Each blade of a robotic mower swings on one screw, which customers undo at home when the blade is worn. Datum: the blade's lower face, z 0, z up, mm.

- Blade: 0.8 thick with a 6.2 hole. It must swing freely at all times, however tight the screw is.
- Insert in the disc above: self-locking M4 thread, with a head 8 across whose lower face is at z 1.1. The thread runs from z 2.4 to 10.1.
- A guard passes below at z -8.5.
- Loads: 22 N sideways from the blade at 2,900 rpm, and blows from stones.
- Wet grass; undone with an ordinary hand tool.
- Three in each mower, 90,000 a year.

A plain screw would pinch the blade as soon as it is tightened. This one has a shoulder 6 mm across and 1.1 mm long that seats on the insert, so the 0.8 mm blade always keeps 0.3 mm of play.

The head is 9 mm across and laps 1.4 mm over the blade's hole all round. It is 3 mm high with a bevelled edge, and 5.5 mm remain to the guard. A 3 mm hexagon socket fits a common key and has no corners outside for stones to round off.

The M4 end reaches z 10 and uses nearly all of the insert's thread. At 90,000 a year the screw is headed from 23MnB4 wire and the thread is rolled, then it is hardened to class 8.8 against blows. Zinc plating protects it for the life of a set of blades.

The model, in FreeCAD:

```python
"""Blade screw."""

import math

import FreeCAD as App
import Part
from FreeCAD import Vector

SHOULDER_D = 6
SHOULDER_LONG = 1.1


def turned(profile):
    """A solid of revolution from points (radius, place along the axis)."""
    points = [Vector(r, 0, h) for r, h in profile]
    face = Part.Face(Part.makePolygon(points + [points[0]]))
    return face.revolve(Vector(0, 0, 0), Vector(0, 0, 1), 360)


SCREW_HEAD, SCREW_LONG, SCREW_SOCKET = [(0, -3), (3.8, -3), (4.5, -2.3), (4.5, 0), (SHOULDER_D / 2, 0), (SHOULDER_D / 2, SHOULDER_LONG)], 10, (3, 2)

screw = turned([*SCREW_HEAD, (2, SHOULDER_LONG), (2, SCREW_LONG - 0.5), (1.5, SCREW_LONG), (0, SCREW_LONG)])

corner_r = SCREW_SOCKET[0] / 2 / math.cos(math.pi / 6)
corners = [
    Vector(corner_r * math.cos(i * math.pi / 3), corner_r * math.sin(i * math.pi / 3), SCREW_HEAD[0][1])
    for i in range(6)
]
socket = Part.Face(Part.makePolygon(corners + [corners[0]])).extrude(Vector(0, 0, SCREW_SOCKET[1]))
screw = screw.cut(socket)

result = screw
Part.show(result)
```
